A robot's round head is a blue ball of 224 mm with a 2.5 mm wall, and this white part closes its right side and forms a round ear, reaching no more than 145 mm from the head's centre. The head shell ends in a plane 67 mm from that centre, square to a line that points right and 9 degrees forward; inside it are two forward-facing M3 threads, 62 mm to the right, 66 behind and 24 above and below the centre, reached through the open face. The face window, 158 x 120 mm with 36 mm corners and centred 10 mm below the head's centre, runs on into this part, and a 2 mm cover has to lie flush in it. It carries no load but knocks and cleaning; 150 a year.

As a separate piece the pod is painted white on its own, with no masking on the blue head. It has a double curve, a step for the window and fittings inside, so at this volume I print it in resin and sand it.

It continues the ball with the same 2.5 mm wall. The ear grows from it as a cone, 78 mm across at its face, 128 mm from the centre, with an 8 mm blend at the root. A recess 64 mm wide and 0.8 mm deep leaves a rim round the ear.

A lip 5 mm deep enters the head shell with 0.4 mm of clearance, so the two outsides line up. It is cut away at the face window, where the pod has its own share of the recess and a 6 mm ledge for the cover.

Two inner tabs, 4 mm thick, reach the M3 threads. The screws go in from the front, through the open face, and none shows outside.

CAD program (FreeCAD, mm):

```python
"""Ear pod right."""

import math
import FreeCAD as App
import Part
from FreeCAD import Vector

PRINT_WALL = 2.5
HEAD_R = 112
CHEEK_X, CHEEK_TURN, CHEEK_LIP = 67, 9, 5  # where an ear pod's rim meets the head shell
EAR_Y, EAR_Z, EAR_X, EAR_R, EAR_ROOT_R, EAR_BLEND = 6, 14, 128, 39, 48, 8
FACE_W = 158
FACE_H = 120
FACE_R = 36
FACE_Z = -10
FACE_T = 2
FACE_LEDGE = 6
POD_SCREWS = ((62, -24), (62, 24))
POD_SCREW_Y = 66
POD_TAB_T = 4
SIDES = (1, -1)  # left, right


def ball(radius):
    return Part.makeSphere(radius).rotated(Vector(0, 0, 0), Vector(0, 0, 1), 90)


def forward(inset=0):
    """The face's outline, drawn out to the front."""
    w, h = FACE_W - 2 * inset, FACE_H - 2 * inset
    depth = 2 * HEAD_R
    prism = Part.makeBox(w, depth, h, Vector(-w / 2, -depth, FACE_Z - h / 2))
    corners = [e for e in prism.Edges if abs(e.CenterOfMass.y + depth / 2) < 0.01]
    return prism.makeFillet(FACE_R - inset, corners)


def skull():
    """The head's ball with both ears, hollow, and with the face's window and its ledge."""
    def shape(wall):
        ears = [Part.makeCone(EAR_ROOT_R - wall, EAR_R - wall, 50,
                              Vector(side * (EAR_X - wall - 50), EAR_Y, EAR_Z), Vector(side, 0, 0))
                for side in SIDES]
        solid = ball(HEAD_R - wall).multiFuse(ears).removeSplitter()
        if not wall:
            roots = [e for e in solid.Edges if not e.Degenerated and isinstance(e.Curve, Part.BSplineCurve)]
            solid = solid.makeFillet(EAR_BLEND, roots)
            rims = [e for e in solid.Edges if abs(abs(e.CenterOfMass.x) - EAR_X) < 0.01]
            solid = solid.makeFillet(4, rims)
        return solid

    head = shape(0)
    head = head.cut(shape(PRINT_WALL).cut(forward(-3).cut(ball(HEAD_R - FACE_T - PRINT_WALL))))
    head = head.cut(forward().cut(ball(HEAD_R - FACE_T)))
    return head.cut(forward(FACE_LEDGE))


def screw_tab(x, z):
    y = POD_SCREW_Y
    top, bottom = Vector(x, y, z + 6), Vector(x, y, z - 6)
    outline = Part.Wire([
        Part.Arc(top, Vector(x - 6, y, z), bottom).toShape(),
        Part.makeLine(bottom, Vector(x + 38, y, z - 6)),
        Part.makeLine(Vector(x + 38, y, z - 6), Vector(x + 38, y, z + 6)),
        Part.makeLine(Vector(x + 38, y, z + 6), top),
    ])
    tab = Part.Face(outline).extrude(Vector(0, -POD_TAB_T, 0))
    return tab.cut(Part.makeCylinder(1.8, POD_TAB_T + 2, Vector(x, y - POD_TAB_T - 1, z), Vector(0, 1, 0)))


def make_ear_pod_left():
    # the way out of the head, square to the pod's rim
    way = Vector(math.cos(math.radians(CHEEK_TURN)), -math.sin(math.radians(CHEEK_TURN)), 0)
    lip = math.sqrt((HEAD_R - PRINT_WALL) ** 2 - CHEEK_X ** 2) - 0.4

    # lip in the head shell's rim
    base = way * (CHEEK_X - CHEEK_LIP)
    fittings = Part.makeCylinder(lip, 2 * CHEEK_LIP + 2, base, way)
    fittings = fittings.cut(Part.makeCylinder(lip - 2, 2 * CHEEK_LIP + 2, base, way))
    fittings = fittings.cut(forward(-4))

    # tabs, screwed from inside
    fittings = fittings.multiFuse([screw_tab(x, z) for x, z in POD_SCREWS]).removeSplitter()
    fittings = fittings.common(ball(HEAD_R - 1))

    pod = skull().common(Part.makeCylinder(2 * HEAD_R, HEAD_R, way * CHEEK_X, way))
    pod = pod.fuse(fittings).removeSplitter()

    # sunk middle inside the ear's rim
    return pod.cut(Part.makeCylinder(EAR_R - 7, 1.6, Vector(EAR_X - 0.8, EAR_Y, EAR_Z), Vector(1, 0, 0)))


result = make_ear_pod_left().mirror(Vector(0, 0, 0), Vector(1, 0, 0))
Part.show(result)
```
